- Holds one end of the tray runners on an incubator's wall. By hand, it must change between eight levels at 130 mm and six at 180 mm.
- Datum: wall face; underside of the runner.
- Wall: three M6 threads in a vertical line, 520 mm apart, for thumb screws with 24 mm heads.
- Runner: 22 mm wide, 18 mm high, its outer face 11.5 mm from the wall. A 1.5 mm keel on its inner edge hangs 4.5 mm down here and must be located.
- Tray on the runner: rim top at 19.5 mm, 3.5 mm more when lifted out. Its stop lug passes 37 to 53 mm from the wall, 1 mm below datum.
- Load: 450 N down in all, 120 N on one level; 30 N upward when a tray is drawn.
- 5 to 60 °C, ethanol, autoclave at 121 °C.
- 800 a year.

Two spacings are wanted from one piece. On a single strip some notches would lie 25 mm apart, less than their own height of 29.5 mm. So I fold an angle, 48 x 48 x 1,074 mm, with eight notches on one leg and six on the other, cut upside down. Turned end for end, the legs swap places.

It is 1.5 mm stainless 304, laser-cut, deburred and folded.

Each notch is 24.5 mm high. A lifted tray needs 23 mm, and the notch's roof holds down a runner that tips. A slit 5 mm deep takes the keel, and the mouth is cut 2 mm lower so that the tray's lug passes.

Both legs have 14 mm holes that fit the wall's threads; the 24 mm heads cover those in use. Where notches in both legs overlap, 30 mm² remain: 450 N gives 15 MPa of direct stress. Bending weighs far more, as the screws sit 15 mm to the side of this section's centre: if the top one bears all 450 N, that is 6.8 N m, and the stress comes to about 190 MPa. 304 yields at about 210 MPa, so it holds, but with little to spare.

The model, in build123d:

```python
"""Upright. Hangs on three thumb screws. Turned end for end, its other leg stands out, notched for six trays of BOD bottles.

x = 0 is the wall's face, z = 0 the upright's mid-height. As drawn, the runners' undersides lie 11 mm below z = ±65, ±195, ±325 and ±455.
"""

from build123d import *

T = 1  # the usual folded sheet; inside radii are one thickness
ROOM_W = 610
TRAYS = 8
TRAY_PITCH = 130
RACK_T = 1.5
UPRIGHT_W, UPRIGHT_H, UPRIGHT_HOLE, UPRIGHT_HOLE_X, NOTCH_H, NOTCH_Z = 48, 1074, 14, 18.5, 24.5, -11
TALL_TRAYS, TALL_PITCH, HANGER_PITCH = 6, 180, 4 * TRAY_PITCH
RUNNER_X = 293.5
RUNNER_W = 22


def folded(*corners, t=T):
    """Section of folded sheet. The metal lies left of the line through the corners."""
    points = [Vector(c) for c in corners]
    ways = [(b - a).normalized() for a, b in zip(points, points[1:])]
    lefts = [Vector(-w.Y, w.X) * t for w in ways]
    others = [p + a + b for p, a, b in zip(points, [Vector()] + lefts, lefts + [Vector()])]
    radii = [2 * t if a.cross(b).Z > 0 else t for a, b in zip(ways, ways[1:])]
    with BuildSketch() as section:
        Polygon(*points, *others[::-1], align=None)
        for corner, radius in zip(points[1:-1] + others[1:-1], radii + [3 * t - r for r in radii]):
            fillet(near(section, corner), radius)
    return section.sketch


def near(sketch, *points):
    """The corners of a sketch nearest to the points."""
    return [sketch.vertices().sort_by_distance(Vector(p))[0] for p in points]


def wall_angle(width, depth, height, t=T):
    """An upright angle: one leg faces the door, the other lies on the wall at x = 0."""
    with BuildPart() as angle:
        with BuildSketch():
            add(folded((-width, 0), (0, 0), (0, depth), t=t))
        extrude(amount=height / 2, both=True)
    return angle.part


def rack_notches(pitch, count):
    """Each has a seat and a slit for the runner, a way for the tray's lug, and a roof that keeps a drawn tray from tipping."""
    end = RUNNER_X - ROOM_W / 2 + 0.3
    seat, slit, mouth = end - RUNNER_W + 2 * RACK_T, end - RUNNER_W - 0.6, -UPRIGHT_W
    with BuildSketch() as sketch:
        with Locations((0, NOTCH_Z)), GridLocations(0, pitch, 1, count):
            Polygon((end, 0), (end, NOTCH_H), (mouth, NOTCH_H), (mouth, -2), (slit, -2), (slit, -5), (seat, -5), (seat, 0), align=None)
    return sketch.sketch


turned = Plane((0, 0, 0), x_dir=(0, -1, 0), z_dir=(1, 0, 0))
with BuildPart() as upright:
    add(wall_angle(UPRIGHT_W, UPRIGHT_W, UPRIGHT_H, RACK_T))
    for leg, levels, holes in ((Plane.XZ, (TRAY_PITCH, TRAYS), (TRAY_PITCH, 1, TRAYS + 1)),
                               (turned, (TALL_PITCH, TALL_TRAYS), (HANGER_PITCH, 1, 3))):  # the second leg
        with BuildSketch(leg):
            add(rack_notches(*levels))
            with Locations((-UPRIGHT_HOLE_X, 0)), GridLocations(0, *holes):
                Circle(UPRIGHT_HOLE / 2)
        extrude(amount=-RACK_T, mode=Mode.SUBTRACT)

result = upright.part
```
